- Lifts a lock pin and its finger button in the front housing of a server rail.
- Datum: a flat seat facing down, with two cast 2.5 mm studs at x 0 and 7. The seat is about 4 wide and ends about 2 beyond each stud's axis.
- The pin's axis is at x −44.5, 0.5 to one side of the studs' line. Its underside rests 2.4 above the seat.
- A press sinks the pin by up to 2.2. An open securing plate can hold it 1.6 down for months.
- The finger should feel less than 20 N, of which friction at the pin takes about 2.
- The pin must come up whichever way the rail hangs.
- 200,000 a year, dry indoor air.

The pin may stay pressed for months, so the spring must not take a set. A long leaf keeps the stress low: hard 301 stainless strip, 0.6 × 12, reaching about 42 from the seat's edge to the pin.

It gives 3 × 190,000 × 0.216 / 42.4³ = 1.6 N/mm. The die bends it 3° further than it sits, which is about 2.2 mm of preload. So it lifts with about 3.5 N at rest and 7 N fully pressed, and the finger feels about 9 N with friction. At 7 N the leaf sees about 410 MPa at the seat's edge. The pin pushes it away from the seat, so the first stud's head holds it, and across that stud's hole only 9.4 of the width is left: 7 × 44.5 / (9.4 × 0.6² / 6) = 550 MPa at most. That is still well below the 950 or so at which hard strip yields.

One bend of 3 mm radius raises it by 3.2° to meet the pin. It runs 3 past the axis, and its 12 mm width covers the 0.5 offset. Two holes of 2.6 drop over the studs, which are then peened.

The part in FreeCAD (millimetres):

```python
"""Button leaf. Lifts the lock pin. The same leaf lies flatter while an open plate keeps the pin pressed.

x and y are the rail's: the first stud, x 0 in the brief, is at x 69, y 13.8 here. The seat is at z 0, with z upward.
Drawn as it sits under the raised pin; the die bends it 3° further.
"""

from math import atan, cos, sin
import FreeCAD as App
import Part
from FreeCAD import Vector

T_LEAF = 0.6
LEAF_W = 12
LEAF_R = 3
LOCK_AT = (24.5, 14.3)
STUDS = [(69, 13.8), (76, 13.8)]
STUD_PIN_D = 2.5
BUTTON_LEAF_RISE = 2.4


def leaf_angle(pressed):
    return atan((BUTTON_LEAF_RISE - pressed) / (STUDS[0][0] - 2 - LOCK_AT[0]))


pressed = 0

root, x, y = STUDS[0][0] - 3, LOCK_AT[0], STUDS[0][1]
end = STUDS[1][0] + 3
angle = leaf_angle(pressed)
length = root - x + 3
side = y - LEAF_W / 2


def bend(r, a, along=0):
    """Point at radius r and angle a of the bend, moved on along the tangent."""
    return Vector(root - r * sin(a) - along * cos(a), side, LEAF_R - r * cos(a) + along * sin(a))


inner, outer = LEAF_R, LEAF_R + T_LEAF

end_top = Vector(end, side, 0)
end_bottom = Vector(end, side, -T_LEAF)

profile = Part.Wire([
    Part.LineSegment(end_top, bend(inner, 0)).toShape(),
    Part.Arc(bend(inner, 0), bend(inner, angle / 2), bend(inner, angle)).toShape(),
    Part.LineSegment(bend(inner, angle), bend(inner, angle, length)).toShape(),
    Part.LineSegment(bend(inner, angle, length), bend(outer, angle, length)).toShape(),
    Part.LineSegment(bend(outer, angle, length), bend(outer, angle)).toShape(),
    Part.Arc(bend(outer, angle), bend(outer, angle / 2), bend(outer, 0)).toShape(),
    Part.LineSegment(bend(outer, 0), end_bottom).toShape(),
    Part.LineSegment(end_bottom, end_top).toShape(),
])
result = Part.Face(profile).extrude(Vector(0, LEAF_W, 0))

for stud_x, stud_y in STUDS:
    hole = Part.makeCylinder((STUD_PIN_D + 0.1) / 2, T_LEAF + 2, Vector(stud_x, stud_y, -T_LEAF - 1))
    result = result.cut(hole)

Part.show(result)
```
